Middle of a micro servo's see-through blue housing, 500,000 a year; it carries the works. Millimetres from the middle of the servo's base: X lengthwise, Z up.
- Covers, 20×9, meet it at Z 4.4 and 13.0; it locates the upper, whose room is 17.9×6.9 less corner posts of radius 1.25 round the screw and peg axes.
- 1.0 screws pass at (±8.7, ±3.2); 1.05 pegs rise 1.0 at (∓8.7, ±3.2).
- Motor 6.0×10, nose 2.6: X -5.64, face Z 12.
- Gear pins: 0.8 at X 1.18 from Z 11.9; 0.6 at (-2.78, -1) from Z 12.35.
- Sensor below Z 12: 1.0 shaft at X 5.5, two hooks 1.6 wide, outer faces at Y ±3, with 0.65 heads.
- Axes hold 0.01.
- Gears rest on the 0.8 pin at Z 13.1 (wheel radius 3.5), round the 0.6 pin at Z 13.0 and round the shaft at Z 13.85 (30 N down).
- Board 9.8×7.0×0.8 at X 2.45, underside Z 4.4.
- A lead 0.65 thick crosses the lower cover's sill, Z 1.05, in a 3.2 slot at the +X end; clamp it.

Four axes must hold 0.01 mm to each other, so one 1.0 mm deck carries them all, and one mould half forms their bores. Clear ABS, tinted and injection moulded, gives the see-through housing.

The 0.8 pin gets a boss, which makes its press seat 1.2 deep, lead-in included. A collar up to Z 13.85 takes the 30 N and lengthens the shaft's bearing to 1.55 above its lead-in. It is open toward the 0.8 pin, because the wheel there passes 0.82 from the shaft's axis.

Three ribs and a bulkhead grip the motor by 0.04, and its nose centres in the deck. The hook slots are 0.82 wide, so that the heads can lean in as they pass. The board is wider than the 6.9 room, so it lies in a rebate.

A tongue reaches down to Z 1.58. That leaves 0.53 above the sill and squeezes the lead by 0.12. Lips 1.6 and 0.5 high locate the upper cover with 0.02 of play.

CAD program (build123d, mm):

```python
"""Middle case."""

from collections import namedtuple
from itertools import accumulate
from math import sqrt
from build123d import *

case_l, case_w = 20.0, 9.0
corner_r, screw_inset = 0.75, 1.3
lower_seam = 4.4
upper_seam = 13.0
wall, deck_t = 1.05, 1.0
floor_t = roof_t = wall
inside_r = 0.25
draft_angle = 0.5
window_w = 3.2
tongue_x = 8.75
tongue_r = 0.25
tongue_play = 0.05
lead_squeeze = 0.12
deck_z = upper_seam - deck_t
post_x, post_y, post_r = case_l / 2 - screw_inset, case_w / 2 - screw_inset, 1.25
screw_spots = [(-post_x, -post_y), (post_x, post_y)]
peg_spots = [(-post_x, post_y), (post_x, -post_y)]
corner_spots = screw_spots + peg_spots
flute_d = 1.15
screw_clear_d = 1.1
lip_w, lip_taper, lip_play, lip_gap = 0.7, 10, 0.02, (-6.0, 6.6)  # left out between these two X, for gears and hooks
lip_h, guide_h, guide_w = 0.5, 1.6, 1.2  # the high lip at the motor's end and the servo's output shaft guide the top cover before the pins meet it
edge_break, lead_in, funnel = 0.1, 0.2, 0.3  # chamfers: on thin rims, on small bores, and where there is room
gap = 0.15
end_play = 0.1
Stage = namedtuple("Stage", "module angle pinion pinion_shift pinion_stock wheel wheel_shift wheel_stock face")
stages = [Stage(0.15, 20, 9, 0.35, 0, 31, -0.35, -0.02, 0.6),
          Stage(0.15, 20, 9, 0.35, 0, 45, -0.35, -0.02, 0.6),
          Stage(0.2, 20, 9, 0.5, 0.04, 33, -0.05, -0.04, 0.8),
          Stage(0.3, 22.5, 8, 0.45, 0.04, 20, -0.15, -0.04, 1.4),
          Stage(0.3, 22.5, 8, 0.35, 0.02, 20, -0.05, -0.02, 2.4)]
centre_play = 0.03
bore_play = 0.02
centres = [s.module * ((s.pinion + s.wheel) / 2 + s.pinion_shift + s.wheel_shift) + centre_play for s in stages]
layers = list(accumulate((s.face + gap for s in stages[1:-1]), initial=upper_seam + end_play))
wheel_z = [layers[1], *layers]
out_x = case_l / 2 - case_w / 2
short_pin_y = -1.0
out_at = (out_x, 0)
main_pin_at = (out_x - centres[4], 0)
short_pin_at = (main_pin_at[0] - sqrt(centres[1] ** 2 - short_pin_y**2), short_pin_y)
motor_at = (short_pin_at[0] - sqrt(centres[0] ** 2 - short_pin_y**2), 0)
main_pin_d = 0.8
main_pin_z = 11.9
short_pin_d = 0.6
short_pin_z = 12.35
pin_grip = 0.01
pin_play = 0.01
boss_d = 1.8
collar_d = 4.0
collar_angle = 230
motor_d = 6.0
motor_grip = 0.04
nose_d = 2.6
rib_w = 0.9
grip_l = 4.5
rib_lead_l = 1.0
bulkhead_x, bulkhead_t = motor_at[0] + motor_d / 2 + 0.45, 1.2
pot_w = 6.0
hook_w = 1.6
hook_t = 0.35
hook_barb = 0.3
hook_play = 0.02
hook_slot = hook_t + hook_barb + gap  # a hook's head leans inward as it passes the deck
pot_shaft_d = 1.0
board_l = 9.8
board_w = 7.0
board_t = 0.8
board_x, board_rib_xs, board_rib_reach = 2.45, (0.0, 3.3), 0.35
board_stop_xs = [board_x + side * (board_l / 2 + gap + rib_w / 2) for side in (-1, 1)]
lead_d = 0.65
tongue_z = floor_t + lead_d - lead_squeeze
UP = (Align.CENTER, Align.CENTER, Align.MIN)
DOWN = (Align.CENTER, Align.CENTER, Align.MAX)


def level(z):
    return Plane.XY.offset(z)


def drafted(sketch, height, angle=draft_angle):
    """A sketch drawn up or down by height, narrowing by the draft angle on its way."""
    up = (0, 0, 1 if height > 0 else -1)
    solids = []
    for face in sketch.faces():
        prism = Solid.extrude(face, (0, 0, height))
        sides = [f for f in prism.faces() if abs(f.normal_at().Z) < 0.5]
        solids.append(prism.draft(sides, Plane(face.center(), z_dir=up), angle))
    return solids


def hollow(sketch, depth):
    """The drafted room inside a shell, rounded where its walls meet its floor or roof."""
    room, = drafted(sketch, depth)
    return room.fillet(inside_r, room.faces().sort_by(Axis.Z)[-1 if depth > 0 else 0].edges())


def case_outline(z):
    with BuildSketch(level(z)) as outline:
        RectangleRounded(case_l, case_w, corner_r)
    return outline.sketch


def corner_blocks(z, spots, r):
    """Patches that fill the case's corners from outside to r round each spot."""
    reach = screw_inset + 0.5
    with BuildSketch(level(z)) as patch:
        with Locations(*[(x + (reach if x > 0 else -reach), y + (reach if y > 0 else -reach)) for x, y in spots]):
            RectangleRounded(2 * (reach + r), 2 * (reach + r), r)
    return patch.sketch


def room_outline(z, posts=(), r=post_r, inset=0.0, without=None):
    """The inside of the case, less posts in its corners and a strip between two X."""
    with BuildSketch(level(z)) as room:
        Rectangle(case_l - 2 * (wall + inset), case_w - 2 * (wall + inset))
        if posts:
            add(corner_blocks(0, posts, r + inset), mode=Mode.SUBTRACT)
        if without:
            with Locations((sum(without) / 2, 0)):
                Rectangle(without[1] - without[0], case_w, mode=Mode.SUBTRACT)
    return room.sketch


def flutes(spots, height):
    """Round grooves in the inside corners, from the lower seam on."""
    with BuildSketch(level(lower_seam)) as mouths:
        with Locations(*spots):
            Circle(flute_d / 2)
    return drafted(mouths.sketch, height)


def board_ribs(z, xs=board_rib_xs):
    """Pairs of ribs on the long walls that bear on the board's edges."""
    with BuildSketch(level(z)) as ribs:
        with Locations(*[(x, side * (case_w / 2 - wall - board_rib_reach / 4)) for x in xs for side in (-1, 1)]):
            Rectangle(rib_w, 1.5 * board_rib_reach)
    return ribs.sketch


def sector(z, at, inner_r, outer_r, start, sweep):
    """A piece of a ring, from the angle start on."""
    with BuildSketch(level(z)) as piece:
        with BuildLine():
            inner = CenterArc(at, inner_r, start, sweep)
            outer = CenterArc(at, outer_r, start, sweep)
            Line(inner @ 0, outer @ 0)
            Line(inner @ 1, outer @ 1)
        make_face()
    return piece.sketch


def lead_strip(start_x, end_x, play=0.0):
    """The lead's slot, or the tongue that fills it, in the lower seam."""
    with BuildSketch(level(lower_seam)) as strip:
        with Locations(((start_x + end_x) / 2, 0)):
            Rectangle(end_x - start_x, window_w - 2 * play)
    return strip.sketch


with BuildPart() as case:
    add(drafted(case_outline(lower_seam), upper_seam - lower_seam))
    add(hollow(room_outline(lower_seam), deck_z - lower_seam), mode=Mode.SUBTRACT)
    # The tongue closes the lead's slot and bears on the lead with rounded edges; a rib carries it on to the deck
    add(drafted(lead_strip(tongue_x, case_l / 2, tongue_play), tongue_z - lower_seam))
    fillet(case.edges().group_by(Axis.Z)[0].filter_by(Axis.Y), tongue_r)
    add(drafted(lead_strip(tongue_x, case_l / 2 - wall / 2, tongue_play), deck_z - lower_seam, -draft_angle))
    # A bulkhead and three ribs grip the motor's can, with a lead-in
    with BuildSketch(level(deck_z), mode=Mode.PRIVATE) as cradle:
        with Locations(motor_at):
            Rectangle(rib_w, case_w - 1.5 * wall)
            Rectangle(case_l / 2 - 0.75 * wall + motor_at[0], rib_w, align=(Align.MAX, Align.CENTER))
            Circle(motor_d / 2 - lead_in, mode=Mode.SUBTRACT)
        with Locations((bulkhead_x, 0)):
            Rectangle(bulkhead_t, case_w - 1.5 * wall)
    add(drafted(cradle.sketch, -grip_l - rib_lead_l))
    with Locations((*motor_at, deck_z)):
        Cylinder((motor_d - motor_grip) / 2, grip_l, align=DOWN, mode=Mode.SUBTRACT)
    with Locations((*motor_at, deck_z - grip_l)):
        Cone(motor_d / 2 + edge_break / 2, (motor_d - motor_grip) / 2, rib_lead_l, align=DOWN, mode=Mode.SUBTRACT)
    # The board lies in a rebate, with ribs over it and a pair against each end
    with Locations((board_x, 0, lower_seam)):
        Box(board_l + 2 * gap, board_w + gap, board_t + gap, align=UP, mode=Mode.SUBTRACT)
    add(drafted(board_ribs(lower_seam, board_stop_xs), deck_z - lower_seam, -draft_angle))
    add(drafted(board_ribs(lower_seam + board_t + gap), deck_z - lower_seam - board_t - gap, -draft_angle))
    # Slots for the potentiometer's hooks, which also keep it from turning
    with Locations((*out_at, deck_z)), GridLocations(0, pot_w - hook_slot, 1, 2):
        Box(hook_w + hook_play, hook_slot + hook_play, deck_t, align=UP, mode=Mode.SUBTRACT)
    # Lips that locate the top cover
    for height, width, strip in ((guide_h, guide_w, (lip_gap[0], case_l)), (lip_h, lip_w, (-case_l, lip_gap[1]))):
        add(drafted(room_outline(upper_seam, inset=lip_play, without=strip), height, lip_taper))
        extrude(room_outline(upper_seam, corner_spots, inset=lip_play + width, without=strip), amount=height, mode=Mode.SUBTRACT)
    add(drafted(corner_blocks(upper_seam, corner_spots, post_r + lip_play), guide_h, -lip_taper), mode=Mode.SUBTRACT)
    # The gear round the sensor's shaft stands on a collar, open toward the main pin's wheel: a push down on it ends in the deck, not in the sensor
    extrude(sector(upper_seam, out_at, pot_shaft_d / 4, collar_d / 2, -collar_angle / 2, collar_angle), amount=wheel_z[2] - upper_seam, dir=(0, 0, 1))
    # The output's lower bearing, through deck and collar
    with Locations((*out_at, deck_z)):
        Cylinder((pot_shaft_d + bore_play) / 2, wheel_z[2] - deck_z, align=UP, mode=Mode.SUBTRACT)
        Cone(pot_shaft_d / 2 + funnel, pot_shaft_d / 2, funnel, align=UP, mode=Mode.SUBTRACT)
    # Press seats for the pins; the main pin's gear stands on its boss
    with Locations((*main_pin_at, wheel_z[1])):
        Cylinder(boss_d / 2, wheel_z[1] - main_pin_z + 0.5, align=DOWN)
    for spot, d, top, pin_z, mouth in ((main_pin_at, main_pin_d, wheel_z[1], main_pin_z, lead_in), (short_pin_at, short_pin_d, upper_seam, short_pin_z, edge_break)):
        with Locations((*spot, top)):
            Cylinder((d - pin_grip) / 2, top - pin_z, align=DOWN, mode=Mode.SUBTRACT)
            Cone((d - pin_grip) / 2, (d - pin_grip) / 2 + mouth, mouth, align=DOWN, mode=Mode.SUBTRACT)
    # The motor's nose centres in the deck
    with Locations((*motor_at, deck_z)):
        Cylinder((nose_d + pin_play) / 2, deck_t, align=UP, mode=Mode.SUBTRACT)
        Cone(nose_d / 2 + funnel, nose_d / 2, funnel, align=UP, mode=Mode.SUBTRACT)
    # Flutes for the screws and the pegs; the screws go on through the deck
    add(flutes(corner_spots, deck_z - lower_seam), mode=Mode.SUBTRACT)
    with Locations(*[(x, y, deck_z) for x, y in screw_spots]):
        Cylinder(screw_clear_d / 2, deck_t, align=UP, mode=Mode.SUBTRACT)

result = case.part
```
